A robot's hull has a charging socket and a battery isolator on its rear wall. Each needs a cap that a gloved hand can screw off, and that keeps out hose water when closed.

Measure from the face of the socket's flange. The socket's rim stands 16 mm out from it and carries an M64 × 2 outside thread over that whole length; the flange is 100 mm across, and its screw heads leave the inner 78 mm free. A rubber disc, 61 mm across and 6 mm thick, is glued inside the cap and must be squeezed to 5 mm against the rim when the cap meets the flange. A 2.5 mm wire lanyard has to be tied to the cap's outer end.

The caps see spray, soot, heat and knocks. We need 80 a year.

With the rim at 16 mm and the seal squeezed to 5, the cap's floor has to lie 21 mm deep. The flange then stops the cap, so nobody can crush the rubber by overtightening.

I turn it from 304 bar, which needs no paint on the thread. The M64 × 2 thread runs 17 mm from the mouth and covers the whole rim. Behind it a 65 mm relief, 4 mm long, gives the threading tool its run-out and leaves room for the 61 mm disc to spread.

The outside is 74 mm, which leaves 5 mm of wall over the thread's major diameter; the floor is 5 mm as well. A wet, sooty glove slips on a smooth cylinder, so eight flutes run along the outside, 2 mm deep, milled with a 20 mm cutter; they leave 3 mm of wall over the thread and 2.5 mm over the relief. A stub 12 mm across and 6 mm high stands on the closed end for the lanyard. The wire would slide off a plain pin, so the stub has a groove at its foot, 3 mm wide and 2 mm deep, with the wire's loop crimped close round the 8 mm neck, where it can still turn as the cap is screwed. Bore and thread are cut from the open end, then the piece is turned round for the stub and its groove.

CAD program (CadQuery, mm):

```python
"""Socket cap."""

import cadquery as cq

CAP_DEPTH = 21
FLUTES, FLUTE_DEPTH, CUTTER_D = 8, 2, 20  # grip for a gloved hand

# radii and heights
profile = [
    (33, 0), (36, 0), (37, 1), (37, 25), (36, 26),
    (4, 26), (4, 29), (6, 29),  # the groove for the lanyard's loop
    (6, 31), (5, 32), (0, 32),
    (0, CAP_DEPTH), (65 / 2, CAP_DEPTH), (65 / 2, 17), (32, 17), (32, 1),
]
cap = cq.Workplane("XZ").polyline(profile).close().revolve(360, (0, 0), (0, 1))

flutes = (
    cq.Workplane("XY")
    .polarArray(74 / 2 - FLUTE_DEPTH + CUTTER_D / 2, 0, 360, FLUTES)
    .circle(CUTTER_D / 2)
    .extrude(26)
)

result = cap.cut(flutes)
```
